Each deck panel of a glass table is a welded frame under a plywood board. This member supports the board along the rear half of a panel and feeds air to its jets.

Positions are from the member's inner end:
- It fits between two cross members 915 mm apart. The inner one has a 25 mm air port that must open into it.
- The board's underside is 80 mm above the bearer that carries the frame.
- Air at 4 kPa enters from the bearer, through a 25 mm port at 645 mm.
- Six jets, nylon tubes of 8 mm, enter from above at 95 mm and then every 150 mm.
- M5 screws hold the board at 170 and 770 mm; they must come out from above.
- A person of 100 kg may lean on the board.

960 are needed a year.

One box section does both jobs. I take 40 x 80 x 2.5 in S235, standing upright, so that it fills the 80 mm between bearer and board. Its inside, 35 x 75 mm, has over five times the area of the 25 mm port.

A person's 981 N in the middle of the 645 mm from the inner end to the bearer gives 158 N m. On about 11.5 cm3 that is 14 MPa.

The tube is sawn square to 915 mm and left open at both ends; the cross members close them, and the inner one passes air on through its port. The inlet is drilled through the lower wall only. In the top wall are six 8.5 mm holes for the jets and two 7 mm holes, countersunk, for flush M5 rivet nuts. Welding shifts the frame, so these eight are drilled from one jig afterwards and still meet the board's holes.

The part in FreeCAD (millimetres):

```python
"""Rear air tube. x runs from the middle of the panel, so the inner end lies at x = 70; z = 0 is at half height."""

import FreeCAD as App
import Part
from FreeCAD import Vector

DEPTH = 2050
FRAME = (40, 80, 2.5)
CORNER = 1.5  # outer corner radius of a tube, in walls
LEAD_IN = 0.5
RIVET_NUT = {5: (7, 5, 13.5, 15), 8: (11, 5.5, 16, 16)}  # body, start and end of the thread, length
CROSS_X = (460, 1740)
BAR_GAP = 60
AIR_PORT = 25
MID_X = (BAR_GAP + FRAME[0]) / 2
JET_X = range(165, 1000, 150)
JET_SEAT = 8.5
BOARD_SCREW_X = (240, 840)
Z = Vector(0, 0, 1)


def rounded_bar(w, h, radius, start, end):
    """A solid bar along x with rounded long edges."""
    bar = Part.makeBox(end - start, w, h, Vector(start, -w / 2, -h / 2))
    long_edges = [e for e in bar.Edges if e.BoundBox.XLength > (end - start) / 2]
    return bar.makeFillet(radius, long_edges)


def tube(size, start, end):
    """A length of box section along x."""
    w, h, wall = size
    outer = rounded_bar(w, h, CORNER * wall, start, end)
    inner = rounded_bar(w - 2 * wall, h - 2 * wall, (CORNER - 1) * wall, start, end)
    return outer.cut(inner)


def holes(d, points, depth):
    """Cutters that reach a depth to either side of the face that their points lie on."""
    return [Part.makeCylinder(d / 2, 2 * depth, Vector(*p) - Z * depth, Z) for p in points]


def countersunk(d, head, points, depth):
    """Cutters for holes with a 90 degree countersink, down from their points."""
    sink = (head - d) / 2
    cutters = []
    for p in points:
        top = Vector(*p)
        cutters.append(Part.makeCone(head / 2, d / 2, sink, top, Z * -1))
        cutters.append(Part.makeCylinder(d / 2, depth - sink, top - Z * sink, Z * -1))
    return cutters


def nut_seats(d, points, wall):
    """Holes for flush rivet nuts in one wall of a tube."""
    body = RIVET_NUT[d][0]
    return countersunk(body, body + 2 * LEAD_IN, points, 2 * wall)


fed = True

_, h, wall = FRAME
cutters = holes(JET_SEAT, [(x, 0, h / 2) for x in JET_X], 2 * wall)
cutters += nut_seats(5, [(x, 0, h / 2) for x in BOARD_SCREW_X], wall)
if fed:
    cutters += holes(AIR_PORT, [(CROSS_X[1] - DEPTH / 2, 0, -h / 2)], 2 * wall)

result = tube(FRAME, MID_X + FRAME[0] / 2, DEPTH / 2 - FRAME[0])
for cutter in cutters:
    result = result.cut(cutter)
Part.show(result)
```
